A multicopter's flight controller holds inertial sensors that the rotors' shake would upset, and this part mounts it. The controller measures 40 x 56 mm, stands 16 mm high and weighs 55 g. It sits centred on a flat aluminium deck of 44 x 94 mm that has a 20 x 36 mm window in its middle. From the deck to the inside of the cover is 23.4 mm, of which the leads above the controller need 4 mm. The rotors hover at 4,450 rpm with two blades each. Make 150 a year, to be fitted without screws.

The shake to soften comes at 74 Hz, once a turn, and at 148 Hz, once a blade. A soft enough mount under the controller does this with no screw to carry the vibration past it, so I use foam, held by adhesive tape on both faces.

It is die-cut as 6 x 6 mm squares, four to a controller, and the program draws one. They lie under the controller's corners, 2 mm in from its edges and 2 mm clear of the window. A sheet of the controller's own 40 x 56 mm would have about 1,500 mm² on the deck round the window, so 55 g would press with less than 0.4 kPa and hardly squash it. For a mount against shake that is a fault: it is too stiff for so light a load.

Height sets the thickness. The room leaves 23.4 - 16 - 4 = 3.4 mm, and 3 mm uses it.

Soft open-cell foam has a modulus of about 50 kPa, so the full sheet's stiffness would be 50,000 x 0.0015 / 0.003 = 25,000 N/m, and 55 g on it would ring at √(25,000 / 0.055) / 2π = 107 Hz. That would strengthen 74 Hz up to 1.9 times and leave 148 Hz no weaker. The four squares' 144 mm² gives 2,400 N/m and 33 Hz, which lets through about a quarter of the shake at 74 Hz.

On the squares 55 g presses with 0.54 N / 144 mm² = 3.7 kPa, which squashes them by 3.7 / 50 = 7%, or 0.2 mm. Light cushion foam of this modulus collapses at about 5%, so I choose a dense, fine-celled urethane foam that takes about 12 kPa to squash by a quarter. Such foam can be stiffer when shaken than under a steady load. Whether that softens 74 Hz enough is to be tested in hover, from the sensors' own readings.

CAD program (FreeCAD, mm):

```python
"""Controller pad: one of the four squares under the controller's corners."""

import FreeCAD as App
import Part
from FreeCAD import Vector

PAD_W = 6  # small, so that the foam is soft enough under 55 g
FC_PAD = 3


def make_pad(width, length, thickness):
    return Part.makeBox(width, length, thickness, Vector(-width / 2, -length / 2, 0))


result = make_pad(PAD_W, PAD_W, FC_PAD)
Part.show(result)
```
